- Weather cover over the electronics of a six-rotor spraying drone. Datum: the aircraft's centre, at the height of the arms' axes.
- Six round arms leave it level, 60° apart, the first square to the nose. Each wears a rubber collar 41.4 mm wide with a round top, to be squeezed lightly. The cover must lift straight off with the arms in place.
- Contents reach 39 mm up, 152 mm toward the nose, 156 mm toward the tail and 108 mm to each side.
- A floor plate lies 23 to 25 mm below the datum. It will be cut to follow the cover's inside and carries a closed-cell foam edge seal, which reaches 28 mm below the datum.
- Four M3 threaded points face outward, 18 mm below the datum, at 59° and 131° on each side of the nose. They will be set square to the cover's wall in plan, 1.5 mm inside it.
- Satellite and 2.4/5.8 GHz aerials work underneath it.
- Sun, rain and spray chemicals, -20 to 50 °C.
- 300 a year.

Aerials under the cover rule out metal, and years of sun point to ASA. At 300 a year I vacuum form it from sheet over one raised tool, then mill the notches and drill the holes.

The walls lean inward as they rise, so the shell leaves the tool. Drawn at 1.6 mm, it stands 103 mm high, from 27 mm below the arms' axes to 76 mm above, which clears the aerials. The skirt ends 2 mm below the floor plate. The foam hangs 1 mm lower still, so water leaves the skirt outside the seal but can wet the foam's lower edge; closed cells keep it from soaking in.

Each arm gets a notch 40.4 mm wide with a round top, open at the skirt: the cover drops over the arms and squeezes each collar by 0.5 mm a side. The plan is waisted at the side arms, where the contents reach only 108 mm, and long at nose and tail, where they reach furthest.

Four 6 mm holes take rubber grommets. The screws then don't clamp the plastic hard, and it can grow and shrink with the heat.

The model, in FreeCAD:

```python
"""Canopy."""

import math
import FreeCAD as App
import Part
from FreeCAD import Vector

ARMS = range(6)
ARM_STEP = 60
CLAMP_H = 46
DECK_Z = CLAMP_H / 2  # the floor plate's upper face lies this far below the datum
BLOCK_W = 10
CANOPY_Z, CANOPY_H, CANOPY_WALL = -27, 103, 1.6
CANOPY_DRAFT = 0.05
CANOPY_PLAN = ((171, 2.5), (172, 2.6), (168, 2.7), (163, 2.8), (153, 3), (132, 3.4), (119, 4), (126, 4), (149, 3.9), (180, 3.7), (182, 3.6), (171, 3.6), (166, 3.6))
BROW_RISE, BROW_R, BROW_BLEND = 5, 25, 16  # the raised arch round each front arm
SPINE_ANGLE, SPINE_BLEND, SPINE_FADE, SPINE_STEP = 18, 13, 55, 0.06  # nose and tail are a raised spine, with a hollow on each side that fades into the shoulder
NOTCH_W = 40.4
CANOPY_SCREW_ANGLES = (59, 131, -131, -59)
CANOPY_HOLE = 6


def sin(degrees):
    return math.sin(math.radians(degrees))


def cos(degrees):
    return math.cos(math.radians(degrees))


def faired(rows, x):
    """The row at x, on curves that pass through all rows and never overshoot them."""
    rates = [[(v - u) / (b[0] - a[0]) for u, v in zip(a, b)] for a, b in zip(rows, rows[1:])]
    slopes = [rates[0], *([2 * p * q / (p + q) if p * q > 0 else 0 for p, q in zip(a, b)] for a, b in zip(rates, rates[1:])), rates[-1]]
    k = max(0, min(len(rows) - 2, sum(row[0] <= x for row in rows) - 1))
    h = rows[k + 1][0] - rows[k][0]
    t = (x - rows[k][0]) / h
    return [(1 + 2 * t) * (1 - t) ** 2 * a + t * (1 - t) ** 2 * h * p + t * t * (3 - 2 * t) * b + t * t * (t - 1) * h * q
            for a, b, p, q in zip(rows[k], rows[k + 1], slopes[k], slopes[k + 1])]


def blend(past, width):
    """Falls smoothly from 1 to 0 over that width."""
    return (1 + cos(180 * min(max(past / width, 0), 1))) / 2


def canopy_skin(angle, rise):
    """A point of the canopy's outside: angle from the nose, rise from 0 at the skirt to 1 at the crown."""
    off = abs((angle + 180) % 360 - 180)
    rows = [(15 * k, *CANOPY_PLAN[12 - abs(12 - abs(k))]) for k in range(-1, 14)]
    _, radius, full = faired(rows, off)
    z = CANOPY_Z + CANOPY_H * rise
    radius += (135 - radius) * max(rise, 0) ** 6 * 0.5  # the waist fades toward the crown
    radius *= (1 - max(rise, 0) ** full) ** (1 / full) * (1 - CANOPY_DRAFT * rise)
    beside = min(off, 180 - off) - SPINE_ANGLE
    radius *= 1 - SPINE_STEP * (1 - blend(beside, SPINE_BLEND)) * blend(beside - SPINE_BLEND, SPINE_FADE) * (1 - blend(rise - 0.3, 0.5))
    from_arm = math.hypot(radius * sin(off - ARM_STEP / 2), max(z, 0)) if off < 90 else 99
    radius += BROW_RISE * blend(from_arm - BROW_R, BROW_BLEND)
    return Vector(radius * sin(angle), -radius * cos(angle), z)


def canopy_point(angle, rise, depth):
    """The same point, depth below the skin."""
    normal = (canopy_skin(angle + 1, rise) - canopy_skin(angle - 1, rise)).cross(canopy_skin(angle, rise + 0.001) - canopy_skin(angle, rise - 0.001))
    normal.normalize()
    return canopy_skin(angle, rise) - normal * depth


def canopy_body(depth):
    """All that lies depth or more below the skin, from a little under the skirt."""
    rises = (-0.1, 0.02, 0.14, 0.26, 0.38, 0.5, 0.61, 0.71, 0.8, 0.87, 0.925, 0.962, 0.985, 0.997)
    rings = [[canopy_point(angle, rise, depth) for angle in range(180, 540, 3)] for rise in rises]
    for k in (0, -1):
        level = sum(p.z for p in rings[k]) / len(rings[k])
        rings[k] = [Vector(p.x, p.y, level) for p in rings[k]]
    wires = []
    for ring in rings:
        curve = Part.BSplineCurve()
        curve.interpolate(Points=ring, PeriodicFlag=True, Parameters=[float(k) for k in range(len(ring) + 1)])
        wires.append(Part.Wire([curve.toShape()]))
    return Part.makeLoft(wires, True, False, False, 8)


def canopy_screw_axis(angle):
    """Where a screw passes through the middle of the skirt's wall, and its direction, level and outward."""
    rise = (BLOCK_W / 2 - DECK_Z - CANOPY_Z) / CANOPY_H
    along = canopy_skin(angle + 1, rise) - canopy_skin(angle - 1, rise)
    out = along.cross(Vector(0, 0, 1))
    out.normalize()
    return canopy_skin(angle, rise) - out * (CANOPY_WALL / 2), out


def make_canopy():
    canopy = canopy_body(0).cut(canopy_body(CANOPY_WALL))
    canopy = canopy.cut(Part.makeBox(500, 500, 50, Vector(-250, -250, CANOPY_Z - 50)))

    # a notch for each arm, open at the skirt
    r = NOTCH_W / 2
    arch = Part.Arc(Vector(80, -r, 0), Vector(80, 0, r), Vector(80, r, 0)).toShape()
    sides = Part.makePolygon([Vector(80, r, 0), Vector(80, r, -NOTCH_W), Vector(80, -r, -NOTCH_W), Vector(80, -r, 0)])
    notch = Part.Face(Part.Wire([arch] + sides.Edges)).extrude(Vector(130, 0, 0))
    for arm in ARMS:
        canopy = canopy.cut(notch.rotated(Vector(0, 0, 0), Vector(0, 0, 1), ARM_STEP * arm))

    for angle in CANOPY_SCREW_ANGLES:
        middle, out = canopy_screw_axis(angle)
        canopy = canopy.cut(Part.makeCylinder(CANOPY_HOLE / 2, 10, middle - out * 5, out))
    return canopy


result = make_canopy()
Part.show(result)
```
